Inside the hollow grip of a breaker handle, 400 a year, this piece closes the open underside, guides a sliding lock plate and seats its spring. From the handle's axis and the panel's face, right and outward, the hollow runs from −32 to 28 mm at 7.1 mm out and from −29 to 23 mm at 42 mm out, is 11 mm deep with 1° of draft, and has a padlock opening of 38 × 20 mm centred at (−2, 27). The plate, 2.5 mm thick and 0.2 mm under the hollow's roof, moves 10 mm inward; at rest its leg spans 17.2 to 22.2 mm across, its thumb piece reaches 31 mm at 18 to 28 mm out, its bar runs left to −27.5 mm at 37.2 to 40.7 mm out, and a spring 3.5 mm wide and 25 mm long, pushing with 2 to 5 N, bears on a pin in the leg 37.5 mm out.

The insert fills the hollow with 0.2 mm of room round its sides for glue, which makes the grip solid to hold. Printed PA12 comes out true to about ±0.3 mm. With only 0.1 mm a side, the insert could be 0.1 mm wider than the hollow, and in 1° of draft it would then stick about 3 mm short of home. With 0.2 mm a side, even the widest print has 0.1 mm to spare. Printing in PA12 suits 400 pieces a year with slits and a pocket, since no mould has to be paid for, and steel slides easily on it.

The plate's ways are 2.9 mm deep and open toward the roof. So spring and plate are laid in the insert first, and the three go into the grip together. The spring is 32 mm long when free and has only 25 mm between pin and seat, and it is so slender that it would bow if it were squeezed in the open. In its pocket it stays straight while the plate's pin pushes it in. The thumb piece then stops against the insert at 28.2 mm out, which keeps the spring squeezed. A finger holds the thumb piece down and slightly inward until the grip has closed over the plate.

The thumb pushes about 7 mm to the right of the leg, which tips it. Its inner end is pressed left and its outer end right. The insert therefore guides the leg on the left inward of the padlock opening, and on the right from 28.2 to 35 mm out, with 0.2 mm of play on either side.

The spring stands in a 3.9 mm wide pocket under the leg, 0.2 mm from its middle line, so its push hardly tilts the plate on the way back.

The model, in build123d:

```python
"""Grip insert. Closes the grip, guides the lock plate's leg on both sides, and holds the spring in line with it"""

from build123d import *

X, Y, Z = Vector(1, 0, 0), Vector(0, 1, 0), Vector(0, 0, 1)
CUT, SIDES = Mode.SUBTRACT, (-1, 1)
DRAFT = 1
DIAL_Z = 3.2
GRIP_H = 14
GRIP_OUT = 45
GRIP_ROOT = (-35, 31)
GRIP_TIP = (-32, 26)
LOOP = (38, 20)
LOOP_AT = (-2, 27)
HANDLE_WALL = 3
HUB_ZS = (DIAL_Z + 0.2, DIAL_Z + 3.2)
LOCK_T = 2.5
THUMB_X = 31
THUMB_ZS = (18, 28)
LOCK_TRAVEL, LOCK_PLAY, BOLT_XS, BAR_END, BAR_ZS = 10, 0.2, (17.2, 22.2), -27.5, (37.2, 40.7)
LOCK_SPRING, LOCK_SPRING_AT = (3.5, 0.4, 24, 32), (19.9, -1, 11.5)  # outside, wire, coils and free length; its seat, under the bolt's leg
LOCK_PIN, LOCK_PIN_Z, LOCK_GUIDE_TOP = (2, 6), 37.5, 35  # the pin that it pushes on, and the end of the leg's right guide
GRIP_ROOF = GRIP_H / 2 - HANDLE_WALL
GLUE_ROOM = 0.2  # a side; a PA12 print can come out 0.3 too wide


def at(point, axis=Z, across=None):
    """A place whose z lies along axis."""
    return Location(Plane(point, x_dir=across or (Y if abs(axis.X) > 0.9 else X), z_dir=axis))


def front(x, z, y=0):
    return at((x, y, z), -Y, X)


def block(xs, ys, zs, mode=Mode.ADD):
    with Locations((min(xs), min(ys), min(zs))):
        Box(*(max(v) - min(v) for v in (xs, ys, zs)), align=Align.MIN, mode=mode)


def pad(size, r, zs, *places, mode=Mode.ADD, draft=0):
    """A rectangle with round corners, from one height to another; with draft it narrows that way."""
    with BuildSketch(*(Plane(place).offset(zs[0]) for place in places or [Pos()])) as outline:
        RectangleRounded(size[0], size[1], r)
    extrude(outline.sketch, zs[1] - zs[0], taper=draft, mode=mode)


def contour(*profile):
    """A face through these points; a third number rounds that corner or, if negative, chamfers it."""
    with BuildSketch(mode=Mode.PRIVATE) as face:
        Polygon(*(point[:2] for point in profile), align=None)
        for u, v, size in (point for point in profile if len(point) == 3):
            (fillet if size > 0 else chamfer)(face.vertices().sort_by_distance((u, v, 0))[0], abs(size))
    return face.sketch


def grip_hollow(play=0):
    """The grip is cored from below"""
    inset, root = HANDLE_WALL + play, HUB_ZS[1] + 0.7 + play
    plan = (GRIP_ROOT[0] + inset, root), (GRIP_ROOT[1] - inset, root), (GRIP_TIP[1] - inset, GRIP_OUT - inset), (GRIP_TIP[0] + inset, GRIP_OUT - inset)
    with BuildPart() as hollow:
        extrude(Plane.XZ.offset(GRIP_H / 2) * contour(*((*corner, 1.5) for corner in plan)), HANDLE_WALL - GRIP_H, taper=DRAFT)
        fillet(hollow.edges().group_by(Axis.Y)[-1], 1)
    return hollow.part


def grip_opening(size, r, middle):
    """Through the grip, with draft to both sides."""
    for s in SIDES:
        pad(size, r, (0, s * GRIP_H / 2), front(*middle), mode=CUT, draft=-DRAFT)


filling, (x, y, z), r = grip_hollow(GLUE_ROOM), LOCK_SPRING_AT, LOCK_SPRING[0] / 2 + LOCK_PLAY
slit = GRIP_ROOF - LOCK_T - 2 * LOCK_PLAY, GRIP_ROOF
with BuildPart() as piece:
    add(filling)
    grip_opening(LOOP, 2, LOOP_AT)
    block((BAR_END - LOCK_PLAY, BOLT_XS[0]), slit, (BAR_ZS[0] - LOCK_TRAVEL - LOCK_PLAY, GRIP_OUT), CUT)
    block((BOLT_XS[0] - LOCK_PLAY, BOLT_XS[1] + LOCK_PLAY), slit, (0, GRIP_OUT), CUT)
    for zs in ((0, THUMB_ZS[1] + LOCK_PLAY), (LOCK_GUIDE_TOP, GRIP_OUT)):
        block((BOLT_XS[1], THUMB_X), slit, zs, CUT)
    block((x - r, x + r), (y - r, GRIP_ROOF), (z, LOCK_PIN_Z + LOCK_PIN[0]), CUT)

result = piece.part
```
